- Turns the elbow of a palletizing robot from a reducer at the shoulder, through a link. Datum: shoulder axis; y runs to the robot's right from its middle plane.
- Reducer carrier: face at y 135, 230 across, spigot 99.98 x 8, dowel 12 at radius 102. Eighteen M16 screws, twelve at radius 98 and six at 71, reach 25 mm into the crank.
- A roller bearing 100 across and 31 wide, on a stub shaft of the lower arm, supports the other side from y 72 to 103. The arm's prong ends at y 65.
- Link pin: 600 mm from the axis, shank 55, lug face at y 27, lug 54 deep.
- Turret cheek from y 190, with a 10 mm zeroing pin at radius 215.
- Worst torque 17.3 kN m, with 94 kN along the link at 18 degrees to the crank.
- 300 a year.

The hub lies far to the right and the pin on the middle plane, so the arm must step across about 100 mm on its way. A casting does that in one smooth piece. I use ductile iron, cast on edge and milled.

The hub is 240 across and 63 thick. One bore of 99.99 mm goes right through: the carrier's spigot centres in one end and the bearing is pressed into the other, flush at y 72. Both are therefore in line from a single cut.

Torque passes by friction: 18 x 102 kN x 0.15 x 89 mm = 24.5 kN m, against 17.3 asked. The dowel only sets the angle. Its slot points at the axis, so it can't fight the spigot.

The lug is 108 across round the 55 mm bore. A reamed 10 mm hole in the arm takes the pin that finds the elbow's zero.

CAD program (build123d, mm):

```python
"""Crank."""

import math
from bisect import bisect
from collections import namedtuple
from functools import cache
from itertools import accumulate
from build123d import *

def polar(r, angle, centre=(0, 0)):
    return centre[0] + r * math.cos(math.radians(angle)), centre[1] + r * math.sin(math.radians(angle))


def bolt_circle(d, count, first=0, centre=(0, 0)):
    return tuple(polar(d / 2, first + 360 * k / count, centre) for k in range(count))


CRANK = 600
CRANK_ANGLE = 178  # crank and forearm tail, from the forearm
DRAFT = 1.5
STOCK = 4
LEAD_IN = 1
PITCH = {3: 0.5, 4: 0.7, 5: 0.8, 6: 1, 8: 1.25, 10: 1.5, 12: 1.75, 16: 2}
DRILL_POINT, CUTTER = 118, 20
SNUG = 0.02
TIGHT = 0.01
RIM_BREAK, RIM_TIP = 1, 1.5  # the chamfer round a faced boss, wide enough for the casting's scatter, and how deep its cutter's point runs
DOWEL_FLOAT = 1  # each way along the slot that takes a reducer's dowel
TOOLING = 9  # holes by which a casting is bolted to the mill's table
LUG, LUG_D = 54, 108
PIN_SHANK = 55
OUTPUT_FACE = 135
ZERO_PIN = 10
ELBOW_ZERO = (215, 187)
Reducer = namedtuple("Reducer", "name ratio length body flange_d flange pilot case_holes case_screw carrier_d carrier race spigot out_holes out_screw dowel sun cranks spur tube kg drain", defaults=[0])
CARRIER_POSTS = (60, 180, 300)
POST_SCREWS = ((98, -24), (98, -8), (98, 8), (98, 24), (71, 11), (71, -11))  # 18 M16 at 102 kN carry up to 24.5 kN m by friction
ARM_REDUCER = Reducer("two-stage cycloidal reducer, size 500N, 192.75 to 1, 4900 N m", 192.75, 120, 284, 325, (100, 120), 284, bolt_circle(305, 24, 7.5), 12,
                      230, 112, 12, (100, 8), tuple(polar(r, post + turn) for post in CARRIER_POSTS for r, turn in POST_SCREWS), 16, (12, polar(102, 22)), 26, 56, (8, 24), 0, 57)
DOWEL_SEAT = 1.25  # diameters of a dowel that are pressed into its carrier; as much stands out
CRANK_ROWS = [(0, 78, 128, -112, 112, 4, 0), (110, 76, 128, -98, 66, 4, 0), (230, 70, 126, -92, 20, 4, 0), (360, 22, 84, -76, 32, 4, 0), (480, -20, 29, -58, 48, 4, 0), (656, -22, 22, -56, 56, 4, 0)]
CRANK_HUB_D, CRANK_HUB = 240, 63
SLOPE = math.tan(math.radians(DRAFT))


def belt_normal(a, ra, b, rb):
    """The way that the straight run from one round to the next looks."""
    return math.degrees(math.atan2(b[1] - a[1], b[0] - a[0]) - math.acos(max(-1, min(1, round((ra - rb) / math.dist(a, b), 12)))))


def outline(rounds, inset=0.0):
    """The line that a belt takes about the rounds."""
    circles = []
    for k, item in enumerate(rounds):
        if not isinstance(item, tuple):
            (xa, ya, ra), (xb, yb, rb) = rounds[k - 1], rounds[(k + 1) % len(rounds)]
            span = math.dist((xa, ya), (xb, yb))
            turn = math.acos(((ra + item) ** 2 + span ** 2 - (rb + item) ** 2) / (2 * (ra + item) * span))
            item = (*polar(ra + item, math.degrees(math.atan2(yb - ya, xb - xa) - turn), (xa, ya)), -item)
        circles.append((item[:2], item[2] - inset))
    pairs = list(zip(circles, circles[1:] + circles[:1]))
    normals = [belt_normal(*a, *b) for a, b in pairs]
    edges = []
    for k, ((a, ra), (b, rb)) in enumerate(pairs):
        swing = (normals[k] - normals[k - 1]) % 360 - 360 * (ra < 0)
        edges.append(Edge.make_three_point_arc(*(polar(ra, normals[k - 1] + swing * share, a) for share in (0, 0.5, 1))))
        if math.dist(start := polar(ra, normals[k], a), end := polar(rb, normals[k], b)) > 1e-3:
            edges.append(Edge.make_line(start, end))
    return Wire(edges)


def slab(rounds, z0, z1, edge=0, on=Plane.XY, draft=DRAFT, inset=0.0):
    """A drafted plate, widest at z0, its far edge rounded."""
    wires = [on.offset(z) * outline(rounds, inset + abs(z - z0) * math.tan(math.radians(draft))) for z in (z0, z1)]
    plate = Solid.make_loft(wires, ruled=True)
    far = plate.faces().filter_by(on).sort_by(Axis(on.origin, on.z_dir * (z1 - z0)))[-1]
    return plate.fillet(edge, far.edges()) if edge else plate


def revolved(points, on=Plane.XY):
    with BuildPart() as ring:
        with BuildSketch(Plane.XZ):
            Polygon(*(p for k, p in enumerate(points) if math.dist(p, points[k - 1]) > 1e-6), align=None)
        revolve(axis=Axis.Z)
    return ring.part if on is Plane.XY else on * ring.part


def bore_core(at, d, z0, z1, prints=30):
    """A round core with a tapered print at each end."""
    return Pos(at) * revolved([(0, z0 - prints - 2), (d / 2 - 3, z0 - prints), (d / 2, z0), (d / 2, z1), (d / 2 - 3, z1 + prints), (0, z1 + prints + 2)])


def facing(at, z, way=1, on=Plane.XY):
    """The plane of a face at height z that looks up (1) or down (-1)."""
    return Plane(on.from_local_coords((*at, z)), x_dir=on.x_dir, z_dir=on.z_dir * way)


def section(x, y0, y1, z0, z1, n, mid, slope):
    """The outline across a link at x. n: 2 an ellipse, 6 nearly square. Both halves lean in from mid by slope."""
    y, half, edges = (y0 + y1) / 2, (y1 - y0) / 2, []
    for high in (z1 - mid, z0 - mid):
        lean = min(slope * abs(high), 0.6 * half)
        turns = [k * math.pi / 400 for k in range(401)]
        rise = [abs(math.sin(t)) ** (2 / n) if 0 < k < 400 else 0 for k, t in enumerate(turns)]
        fine = [Vector(x, y + (half - lean * r) * math.copysign(abs(math.cos(t)) ** (2 / n), math.cos(t)), mid + high * r) for t, r in zip(turns, rise)]
        run = [0, *accumulate((b - a).length for a, b in zip(fine, fine[1:]))]
        spots = [(bisect(run, s := run[-1] * k / 12) - 1, s) for k in range(1, 12)]
        points = [fine[0], *(fine[i] + (fine[i + 1] - fine[i]) * ((s - run[i]) / (run[i + 1] - run[i])) for i, s in spots), fine[-1]]
        ways = [Vector(0, -lean, way * high).normalized() * (run[-1] / 12) for way in (1, -1)]
        edges.append(Edge.make_spline(points, ways, parameters=list(range(13)), scale=False))
    return Wire(edges)


def round_end(row, depth):
    """Rows that close a link round its joint."""
    x, y0, y1, z0, z1, n, mid = row
    y, rows = (y0 + y1) / 2, []
    for f in (0.12, 0.2, 0.3, 0.4, 0.5, 0.6, 0.7, 0.8, 0.87, 0.93, 0.97, 0.99, 1):
        narrow = 1 - (1 - f) ** 4 * 1.3
        rows.append((x + depth * (1 - math.sqrt(1 - f * f)), y + (y0 - y) * f, y + (y1 - y) * f, mid + (z0 - mid) * narrow, mid + (z1 - mid) * narrow, n, mid))
    return rows


def even(rows, count):
    """Rows at even steps, on curves that pass through the given ones and never overshoot them."""
    steps = [math.hypot(b[0] - a[0], max(abs(v - u) for u, v in zip(a[1:5], b[1:5]))) for a, b in zip(rows, rows[1:])]
    rates = [[(v - u) / h for u, v in zip(a, b)] for a, b, h in zip(rows, rows[1:], steps)]
    slopes = [rates[0], *([2 * p * q / (p + q) if p * q > 0 else 0 for p, q in zip(a, b)] for a, b in zip(rates, rates[1:])), rates[-1]]
    out = []
    for i in range(count):
        s, k = i * sum(steps) / (count - 1), 0
        while k < len(steps) - 1 and s > steps[k]:
            s, k = s - steps[k], k + 1
        t, h = s / steps[k], steps[k]
        out.append([(1 + 2 * t) * (1 - t) ** 2 * a + t * (1 - t) ** 2 * h * p + t * t * (3 - 2 * t) * b + t * t * (t - 1) * h * q for a, b, p, q in zip(rows[k], rows[k + 1], slopes[k], slopes[k + 1])])
    return out


def lofted(rows, start=0, end=0, count=40):
    """A smooth drafted solid along X; start and end are the radii of round ends."""
    rows = even((round_end(rows[0], start) if start else rows[:1]) + rows[1:-1] + (round_end(rows[-1], -end)[::-1] if end else rows[-1:]), count)
    near = [(rows[max(k - 1, 0)], rows[min(k + 1, count - 1)]) for k in range(count)]
    steep = [min(math.hypot(1, max(abs(b[1] - a[1]), abs(b[2] - a[2])) / (b[0] - a[0])), 4) for a, b in near]
    return Solid.make_loft([section(*row, SLOPE * s) for row, s in zip(rows, steep)])


Faced = namedtuple("Faced", "name on d inner rim", defaults=[0, 0])  # rim: the diameter of the cast boss, whose edge is chamfered
Flat = namedtuple("Flat", "name on wide high")
Broken = namedtuple("Broken", "name on long")  # a chamfer on the edge along the plane's y, with the metal toward -x
Notched = namedtuple("Notched", "name on wide long")  # a flat that a cutter's side makes, reaching in from the plane's +x
Bored = namedtuple("Bored", "name on d depth cored top lead", defaults=[0, 0, LEAD_IN])
Slotted = namedtuple("Slotted", "name on d depth")  # for a dowel of that diameter, along the plane's x
Drilled = namedtuple("Drilled", "name on points d depth mouth", defaults=[0])
Sunk = namedtuple("Sunk", "name on points d depth mouth", defaults=[0])
Reamed = namedtuple("Reamed", "name on points d depth mouth", defaults=[0])
Tapped = namedtuple("Tapped", "name on points d depth fine mouth", defaults=[0, 0])


def pilot(holes):
    """Diameter and full depth of the drill that a hole starts with."""
    if isinstance(holes, Tapped):
        pitch = holes.fine or PITCH[holes.d]
        return round(holes.d - pitch + 0.01, 1), holes.depth + math.ceil(3 * pitch)
    return (holes.d - 0.15, holes.depth) if isinstance(holes, Reamed) else (holes.d, holes.depth)


def drill_tip(d):
    return d / 2 / math.tan(math.radians(DRILL_POINT / 2))


def flat_bottomed(holes):
    return isinstance(holes, Sunk) or pilot(holes)[0] > 25


def slot_outline(slot):
    return [(way * DOWEL_FLOAT, 0, (slot.d + SNUG) / 2) for way in (-1, 1)]


def chips(feature):
    """What a feature takes out of the piece."""
    if isinstance(feature, Flat):
        return [feature.on * Solid.make_box(feature.wide, feature.high, STOCK + 1, Plane((-feature.wide / 2, -feature.high / 2, 0)))]
    if isinstance(feature, Broken):
        wedge = Wire.make_polygon([(x - RIM_BREAK, -feature.long / 2, z) for x, z in ((-1, 1), (RIM_TIP, -RIM_TIP), (2 * RIM_TIP + 1, 1))])
        return [feature.on * Solid.extrude(Face(wedge), (0, feature.long, 0))]
    if isinstance(feature, Notched):
        return [feature.on * slab([(way * feature.long / 2, CUTTER / 2, CUTTER / 2) for way in (-1, 1)], -feature.wide / 2, feature.wide, on=Plane.YZ, draft=0)]
    if isinstance(feature, Slotted):
        return [feature.on * Solid.extrude(Pos(0, 0, 1) * Face(outline(slot_outline(feature))), (0, 0, -1 - feature.depth))]
    r = feature.d / 2
    if isinstance(feature, Faced):
        broken = [(feature.rim / 2 - RIM_BREAK + k * RIM_TIP, -deep) for k, deep in enumerate((0, RIM_TIP, 0)) if feature.rim]
        return [revolved([(feature.inner / 2, 0), *broken, (r, 0), (r, STOCK + 1), (feature.inner / 2, STOCK + 1)], feature.on)]
    if isinstance(feature, Bored):
        return [revolved([(0, 0.5 - feature.top), (r + feature.lead + 0.5, 0.5 - feature.top), (r, -feature.top - feature.lead), (r, -feature.depth), (0, -feature.depth)], feature.on)]
    d, deep = pilot(feature)
    point = [(0, -deep)] if flat_bottomed(feature) else [(web, -deep - drill_tip(d - 0.1)) for web in (0.05, 0)]
    mouth = [(r + feature.mouth + 1, 1), (r, -feature.mouth)] if feature.mouth else [(r, 1)]
    hole = revolved([(0, 1), *mouth, (r, -feature.depth), (d / 2, -feature.depth), (d / 2, -deep), *point])
    return [feature.on * (Pos(at) * hole) for at in feature.points]


def machined(blank, features):
    with BuildPart() as piece:
        add(blank)
        for feature in features:
            add(chips(feature), mode=Mode.SUBTRACT, clean=False)
    return piece.part


CENTRE = ((0, 0),)


def dowel_slot(on, unit):
    """The pilot centres a reducer's carrier, and its dowel only clocks it: the slot points at the axis."""
    d, at = unit.dowel
    middle = on.from_local_coords(at)
    return Slotted("dowel slot", Plane(middle, x_dir=middle - on.origin, z_dir=on.z_dir), d, DOWEL_SEAT * d + 1)


def lug_cuts(at, face, way, on=Plane.XY, rim=0):
    """A pin's seat: the face for its collar with the bore, and the face for its keeper."""
    front, back = facing(at, face, way, on), facing(at, face - way * LUG, -way, on)
    return [Faced("pin face", front, LUG_D + 6, rim=rim), Bored("pin seat", front, PIN_SHANK, LUG + STOCK + 1), Faced("keeper face", back, LUG_D + 6, rim=rim)]


def lying_disc(d, z0, z1, on):
    """A disc whose axis lies in the parting: the stock on its faces rises to the parting, for draft."""
    r, rim, middle = d / 2 + 1, STOCK / 2, STOCK + 0.5
    with BuildPart() as disc:
        with BuildSketch(Plane(on.origin, x_dir=(0, 0, 1), z_dir=Vector(0, 0, 1).cross(on.z_dir))):
            Polygon((0, z0 - middle), (r, z0 - rim), (r, z1 + rim), (0, z1 + middle), (-r, z1 + rim), (-r, z0 - rim), align=None)
        extrude(amount=r, both=True)
        with Locations(on.offset((z0 + z1) / 2)):
            Cylinder(d / 2, z1 - z0 + 4 * STOCK, mode=Mode.INTERSECT)
    return disc.part


def output_cuts(on, hub, tight=0.0):
    """The face that an arm reducer's carrier is bolted to."""
    unit = ARM_REDUCER
    cored = unit.spigot[0] - 2 * STOCK
    return [Faced("reducer face", on, CRANK_HUB_D + 6, cored - 2, CRANK_HUB_D), Bored("reducer pilot", on, unit.spigot[0] - tight, hub + 1, cored),
            Tapped("carrier screws", on, unit.out_holes, unit.out_screw, 29), dowel_slot(on, unit)]


CRANK_SIDE = Plane((0, 0, 0), x_dir=(1, 0, 0), z_dir=(0, 1, 0))
CRANK_FIRST = [Drilled("tooling holes", facing((0, 0), z, 1, CRANK_SIDE), (at,), TOOLING, 64) for at, z in (((160, -25), 130), ((160, 18), 130), ((160, 62), 130), ((520, -20), 30), ((520, 20), 30))]
CRANK_CUTS = [*output_cuts(facing((0, 0), OUTPUT_FACE, 1, CRANK_SIDE), CRANK_HUB, TIGHT), Faced("hub face", facing((0, 0), OUTPUT_FACE - CRANK_HUB, -1, CRANK_SIDE), CRANK_HUB_D + 6, 90, CRANK_HUB_D), *lug_cuts((CRANK, 0), LUG / 2, 1, CRANK_SIDE, LUG_D)]
CRANK_LAST = [Reamed("zeroing hole", facing(polar(ELBOW_ZERO[0], ELBOW_ZERO[1] - CRANK_ANGLE), 128, 1, CRANK_SIDE), CENTRE, ZERO_PIN, 18)]


@cache
def crank_skin():
    with BuildPart() as crank:
        add(lofted(CRANK_ROWS, end=56, count=30))
        add([lying_disc(CRANK_HUB_D, OUTPUT_FACE - CRANK_HUB, OUTPUT_FACE, CRANK_SIDE), lying_disc(LUG_D, -LUG / 2, LUG / 2, facing((CRANK, 0), 0, 1, CRANK_SIDE))])
    return crank.part


def crank_core():
    return CRANK_SIDE * bore_core((0, 0), ARM_REDUCER.spigot[0] - 2 * STOCK, OUTPUT_FACE - CRANK_HUB - 2 * STOCK, OUTPUT_FACE + 2 * STOCK)


@cache
def make_crank():
    return machined(crank_skin() - crank_core(), CRANK_FIRST + CRANK_CUTS + CRANK_LAST)


result = make_crank()
```
